Three poles of a four-pole fuse switch carry fuses. The fourth switches the neutral, which must not be fused, so a solid conductor takes the fuse's place there.

- It lies on two flat, silvered copper seats in one plane, 42 mm in front of the pole's middle, where the contacts' axis runs. Each is 20 mm wide and runs from 29 to 55 mm above or below the pole's middle.
- M8 × 14 screws with 16 mm conical washers hold it, at 94 mm centres. The same screws hold the fuses, whose tags are 2.5 mm thick.
- 160 A continuously. The whole pole may lose 10 W.
- A cover leaves room for 32 × 112 mm.
- Dry cabinet, 20,000 a year.

A flat copper bar does the whole job, since both seats lie in one plane. It is pierced and blanked from strip, then silvered like the seats, so that the joints stay low in resistance.

The thickness follows the fuse tags: at 2.5 mm the same screws and washers reach equally deep into their threads. The width follows the seats, 20 mm. That gives 50 mm² and 160 / 50 = 3.2 A/mm². Over the 94 mm between the screws the resistance is about 33 µΩ, so the link loses 0.8 W of the pole's 10.

At 110 mm long it covers both seats to their ends and stays 1 mm clear of the cover at top and bottom. The 9 mm holes leave the M8 screws 0.5 mm all round, and 3.5 mm of copper at each end, enough to pierce without bulging.

The model, in OpenSCAD:

```openscad
// Neutral link.

$fn = 96;

BAR_W = 20;
SEAT_FACE = 42;
A4_CENTRES = 94;
FUSE_LONG = 110;
TAG_T = 2.5;
TAG_HOLE = 9;
CORNER_R = 2;

module rounded_rectangle(width, length, r) {
    offset(r = r)
        square([width - 2 * r, length - 2 * r], center = true);
}

// Extrudes the children from start to end, towards the front.
module prism(start, end) {
    rotate([90, 0, 0])
        translate([0, 0, start])
            linear_extrude(height = end - start)
                children();
}

prism(SEAT_FACE, SEAT_FACE + TAG_T)
    difference() {
        rounded_rectangle(BAR_W, FUSE_LONG, CORNER_R);
        for (y = [A4_CENTRES / 2, -A4_CENTRES / 2])
            translate([0, y])
                circle(d = TAG_HOLE);
    }
```
